A motor's run capacitor lies in a horizontal aluminium tube on top of a vacuum pump. One end needs a removable closure that also lets the cable out. Datum: the tube's open end, outward positive.

- Tube: 50 mm outside, 1 mm wall.
- Two tapping screws, 2.9 × 6.5 mm, pass through 3.2 mm holes in the tube 5 mm inside its end. Seen from that end with the bottom at −90°, they are at −50° and 30°.
- Cable outlet: a fitting with an 8.9 mm round spigot, 5 mm long, is glued in pointing straight down, 25 mm beyond the tube's end.
- The cable, 5.7 mm thick, comes straight up through the fitting and is tied to a 6 mm tongue beyond its spigot. The sheath ends 3 mm past the tongue; from there the three 0.75 mm² cores must turn into the tube inside the closure.
- 230 V mains parts inside: the material must put itself out if it burns.
- Indoors, 5 to 40 °C, beside a warm housing.
- 4,000 a year.

A deep cup gives the cores room to turn above the tongue, so the closure reaches 36 mm beyond the tube and 10 mm into it. PC-ABS of grade V0 puts itself out, insulates and takes paint. It is injection moulded with 0.6° of draft inside; the holes are drilled afterwards, which saves side cores.

The spigot is 0.2 to 0.3 mm clear of the tube in radius. The outer wall is about 2.7 mm and the end 2.5 mm. A plain wall would give the screws hardly any thread, so two ribs, 5 mm wide, reach in to 18.5 mm from the axis behind the 2.3 mm pilot holes. They are rounded 1.8 mm at the wall.

At the bottom the inside is flattened into a pad about 3.9 mm thick. It gives the glued fitting a longer seat round its 9 mm hole, 25 mm out. The outer rim at the far end is rounded 2.5 mm, and a 0.5 mm bevel marks the joint with the tube.

The model, in build123d:

```python
"""Canister cap."""

from math import cos, hypot, radians, sin
from build123d import *

ON = (Align.CENTER, Align.CENTER, Align.MIN)
UNDER = (Align.CENTER, Align.CENTER, Align.MAX)
CUT = Mode.SUBTRACT
WALL, ROOT_R = 2.5, 1.25  # the mouldings' wall, and the round in their inside corners
DRAFT = 0.6  # moulded sides lean
CAN_X = 52
CAN_D = 50
CAN_L = 128
CAN_T = 1
CAP_L = 36
CAP_SPIGOT = 10
NIPPLE_X = 205
NIPPLE_HOLE = 9
CAP_SCREW_ANGLES = (-50, 30)
CAP_SCREW_L = 6.5
CAP_SCREW_PILOT = 2.3
CAP_RIB = 5
CAP_RIB_ROOT = 1.8


def polar(r, angle):
    return r * cos(radians(angle)), r * sin(radians(angle))


CAP_SCREWS = [Plane((*polar(CAN_D / 2, a), -CAP_SPIGOT / 2), z_dir=(*polar(1, a), 0)) for a in CAP_SCREW_ANGLES]


def turned(*profile):
    """A solid of revolution about z, from (radius, z) corners."""
    with BuildPart() as solid:
        with BuildSketch(Plane.XZ):
            Polygon(*profile, align=None)
        revolve(axis=Axis.Z)
    return solid.part


def cap_moulding():
    r, spigot = CAN_D / 2, CAN_D / 2 - CAN_T
    with BuildPart() as cap:
        add(turned((0, -CAP_SPIGOT), (spigot - 0.29, -CAP_SPIGOT), (spigot - 0.2, 0), (r - 0.5, 0), (r, 0.5), (r - 0.35, CAP_L), (0, CAP_L)))
        fillet(cap.edges().group_by(Axis.Z)[-1], 2.5)
        with BuildPart(mode=CUT) as room:
            with BuildSketch(Plane.XY.offset(-CAP_SPIGOT)) as mouth:
                Circle(spigot - 1.6)
                with Locations((0, 3.8 - r)):
                    Rectangle(CAN_D, 5, align=UNDER[1:], mode=CUT)  # pad for the nipple
                with Locations(*[Rot(Z=a) * Pos(r - CAP_SCREW_L, 0) for a in CAP_SCREW_ANGLES]):  # ribs for the screws
                    Rectangle(CAP_SCREW_L, CAP_RIB, align=(Align.MIN, Align.CENTER), mode=CUT)
                fillet(mouth.vertices().filter_by(lambda v: hypot(v.X, v.Y) > spigot - 2 and abs(v.Y) > 1), CAP_RIB_ROOT)
            extrude(amount=CAP_SPIGOT + CAP_L - WALL, taper=DRAFT)
            fillet(room.edges().group_by(Axis.Z)[-1], ROOT_R)
    return cap.part


with BuildPart() as cap:
    add(cap_moulding())
    with Locations(Plane((0, 0, NIPPLE_X - CAN_X - CAN_L), z_dir=(0, -1, 0))):
        Cylinder(NIPPLE_HOLE / 2, CAN_D, align=ON, mode=CUT)
    with Locations(*CAP_SCREWS):
        Hole(CAP_SCREW_PILOT / 2, CAP_SCREW_L + 1)

result = cap.part
```
